This contact joins one lead of a test-socket chip to the board. Heights are from the board's top, distances outward from the chip's middle, in mm.

The lead's foot lies 10.4 to 11 out and is pressed down to 7.27; there the contact should push back with about 0.2 N, changing by less than 0.1 N for 0.2 of height error. A hard push takes the foot to 6.93. The socket body offers a slot 0.25 wide from 10.1 to 10.9 with its bottom at 5.2, open room of the same depth from there to 11.8, a groove 0.22 wide from 11.7 to 19.6 with its bottom at 2.6, a pocket 0.8 long centred at 18.9, down to 1.0, and an opening for the tail, 0.8 long and 0.6 wide, centred at 15, from the groove down through the body. The lid stays above 7.9. The board is 1.6 thick, with a 0.6 hole at 15 for soldering.

Contacts stand 0.5 apart, are pushed in from above and carry 0.4 A for 20,000 closings. We need 144,000 a year.

At 0.5 mm pitch there is no width for a bent strip, so the contact is a flat blank 0.2 mm thick that flexes in its own plane. At this volume it is stamped, from mill-hardened beryllium copper for spring and current, and finished in gold.

The 0.35 mm deep arm runs out to a bow at 18.1 mm and back to the tip. This hairpin gives about 0.34 N/mm. The free tip stands at 7.85, so 0.58 mm of travel makes 0.2 N, and 0.2 mm of error changes it by 0.07 N. The hard push gives 0.92 mm and roughly 550 to 650 MPa in the bow, against a yield of 900.

A keel under the tip, down to 6.3, keeps it in its slot. The root ends in a shoulder outside the bow, where a tool can push; right below it a 0.9 mm barb bites in the 0.8 mm pocket. The 0.3 mm tail is pointed to find its hole and ends 1.1 mm below the board.

The model, in OpenSCAD:

```openscad
// Middle contact.

$fn = 96;

LEAD_Z = 7.1;  // under the chip's feet with the lid latched, before any part gives; loaded it lies 0.17 higher
// 0.34 N/mm at the tip
CONTACT_T = 0.2;
ARM_W = 0.35;
ARM_Z = 5.6;
BOW_H = 1.6;
BOW_R = 0.75;
BOW_OUT = 18.1;
// the keel keeps the tip in its slot
TIP_IN = 10.45;
TIP_OUT = 11.25;
TIP_R = 0.15;
KEEL_Z = 6.3;
TIP_Z = LEAD_Z + 0.75;  // unloaded; latched, the lid and its pivots give 0.17, and the tip presses with 0.2 N and wipes 0.17 inward along the lead's foot
// beyond the bow the root is a shoulder for the press tool
ROOT_IN = 11.8;
ROOT_OUT = 19.5;
ROOT_Z = 2.6;
ROOT_H = 1;
NECK_W = 0.8;
TAIL_ROWS = [12.5, 15, 17.5];
TAIL_W = 0.3;
TAIL_END = -2.8;
TAIL_POINT = 0.5;
// under that shoulder
BARB_OUT = 18.9;
SHANK_W = 0.7;
SHANK_END = 1.2;
BARB_W = 0.92;
BARB_Z = 1.9;
BARB_BACK = 0.15;
PLAY = 0.2;

// Both sides of a symmetric outline, from steps of width and height: along the left side and back along the right.
function flanks(middle, steps) = [
    for (s = steps) [middle - s[0] / 2, s[1]],
    for (i = [len(steps) - 1 : -1 : 0]) if (steps[i][0] > 0) [middle + steps[i][0] / 2, steps[i][1]]
];

// Underside, back and front of the unloaded contact with its tail in row 0, 1 or 2: outward, up and radius of each corner.
function contact_edges(row) =
    let (
        half = ARM_W / 2,
        r = CONTACT_T / 2,
        top = ARM_Z + BOW_H,
        root = ROOT_Z + ROOT_H,
        neck = ROOT_IN + NECK_W,
        tail = flanks(TAIL_ROWS[row], [[TAIL_W, ROOT_Z], [TAIL_W, TAIL_END + TAIL_POINT], [0, TAIL_END]]),
        barb = flanks(BARB_OUT, [[SHANK_W, ROOT_Z], [SHANK_W, BARB_Z + BARB_BACK], [BARB_W, BARB_Z], [SHANK_W - PLAY, SHANK_END]]),
        underside = [
            [ROOT_IN, ROOT_Z, r],
            for (p = concat(tail, barb)) [p[0], p[1], p[1] == TAIL_END ? r / 2 : r],
            [ROOT_OUT, ROOT_Z, 0]
        ],
        back = [
            [ROOT_OUT, root, 0], [neck, root, half], [neck, ARM_Z - half, half],
            [BOW_OUT + half, ARM_Z - half, BOW_R + half], [BOW_OUT + half, top + half, BOW_R + half],
            [TIP_OUT, top + half, half], [TIP_OUT, TIP_Z, TIP_R], [TIP_IN, TIP_Z, TIP_R]
        ],
        front = [
            [TIP_IN, KEEL_Z, TIP_R], [TIP_OUT, KEEL_Z, TIP_R], [TIP_OUT, top - half, half],
            [BOW_OUT - half, top - half, BOW_R - half], [BOW_OUT - half, ARM_Z + half, BOW_R - half],
            [ROOT_IN, ARM_Z + half, ARM_W]
        ]
    )
    concat(underside, back, front);

function unit(v) = v / norm(v);

// Points of the arc with radius r that rounds corner p between its neighbours a and b.
function corner_arc(a, p, b, r) =
    r == 0 ? [p] :
    let (
        u = unit(a - p),
        v = unit(b - p),
        angle = acos(u * v),
        centre = p + unit(u + v) * r / sin(angle / 2),
        start = p + u * r / tan(angle / 2) - centre,
        from = atan2(start[1], start[0]),
        turn = (180 - angle) * sign(u[1] * v[0] - u[0] * v[1]),
        n = ceil(abs(turn) * $fn / 360)
    )
    [for (i = [0 : n]) centre + r * [cos(from + turn * i / n), sin(from + turn * i / n)]];

// Closed outline from corners of x, y and radius.
module rounded_polygon(corners) {
    n = len(corners);
    xy = [for (c = corners) [c[0], c[1]]];
    polygon([
        for (i = [0 : n - 1])
            each corner_arc(xy[(i + n - 1) % n], xy[i], xy[(i + 1) % n], corners[i][2])
    ]);
}

module contact(row) {
    rotate([90, 0, 0])
        linear_extrude(height = CONTACT_T, center = true)
            rounded_polygon(contact_edges(row));
}

row = 1;

contact(row);
```
